Each arm of a tray-carrying robot must come off for service and return to the same place, and this part joins the arm's steel core to the body. With x outward from the body's middle and z from the shoulder's axis, it lies flat on the back of a steel flange that spans x 92 to 146 and z ±25 mm, with M6 threads at x 104 and 134, z ±16, and 5 mm dowels at x 119, z ±16; its outer end is welded to a steel disc whose face is at x 151.4. The joint plane is 14.5 mm behind the axis, the part passes through a round opening of 67 mm centred on that axis, a cable plug 15 mm across stands at x 78, z -25, laden trays twist the joint about x with 29 N m, and 400 are needed a year.

The trays twist this plate about its long axis, so thickness counts most. In 6 mm S235, 50 mm high, the shear stress is about 3 x 29,000 / (50 x 6²) = 48 MPa, which mild steel bears easily, and it welds well to the disc.

The opening limits the height. The plate's rear corners lie √(25² + 20.5²) = 32.3 mm from the axis, just inside the 33.5 mm radius. The opening's wall stands close to the disc, round the weld, and a 3 mm bead at a rear corner would reach 34.3 mm and foul it. So only the two broad faces are welded to the disc, with 3 mm fillets that stop 3 mm short of the corners. The rear one also leaves out 10 mm at mid-height, where the disc has an 8 mm hole; they carry the twist at about 20 MPa.

It runs from x 92 to the disc, 59.4 mm, so it covers the flange and stays 6.5 mm clear of the cable plug. The inner corners are rounded to 4 mm.

The dowels fix the arm's position and the screws only clamp, so the four screw holes are 6.6 mm. The upper dowel enters a 5.1 mm hole. The lower one enters a slot 7 mm long that points to the first, so the spacing of the two pairs need not match exactly. The blank is laser cut, but the dowel hole is drilled, for a truer bore.

The model, in build123d:

```python
"""Arm tongue, drawn lying flat: x runs outward from the body's middle, y is the height over the shoulder's axis, and z = 0 is the middle of its thickness."""

import math
from functools import cache
from build123d import *

WALL = 3
SEAM = 0.2
SHOULDER_X = 148
CLEAR = {3: 3.4, 4: 4.5, 5: 5.5, 6: 6.6, 8: 9}
DOWEL_HOLE = 5.1
DOWEL_SLOT = 7
FLANGE_T = 6
LAP = (92, 146)
LAP_H = 50
LAP_DOWELS = [(sum(LAP) / 2, z) for z in (16, -16)]
SHOULDER_SCREWS = [(x + dx, z) for x, z in LAP_DOWELS for dx in (-15, 15)]
ARM_PLATE_X = SHOULDER_X + SEAM + WALL + SEAM


def pierce(spots, d):
    """Round holes in the sketch that is being drawn."""
    with Locations(*spots):
        Circle(d / 2, mode=Mode.SUBTRACT)


def dowel_holes(spots):
    """A hole at the first spot, and at the second a slot that points to it."""
    (x0, y0), (x1, y1) = spots
    pierce(spots[:1], DOWEL_HOLE)
    with Locations(spots[1]):
        SlotOverall(DOWEL_SLOT, DOWEL_HOLE, rotation=math.degrees(math.atan2(y1 - y0, x1 - x0)), mode=Mode.SUBTRACT)


@cache
def make_arm_tongue():
    with BuildPart() as tongue:
        with BuildSketch() as outline:
            with Locations((LAP[0], 0)):
                Rectangle(ARM_PLATE_X - LAP[0], LAP_H, align=(Align.MIN, Align.CENTER))
            fillet(outline.vertices().group_by(Axis.X)[0], 4)
            pierce(SHOULDER_SCREWS, CLEAR[6])
            dowel_holes(LAP_DOWELS)
        extrude(amount=FLANGE_T / 2, both=True)
    return tongue.part


result = make_arm_tongue()
```
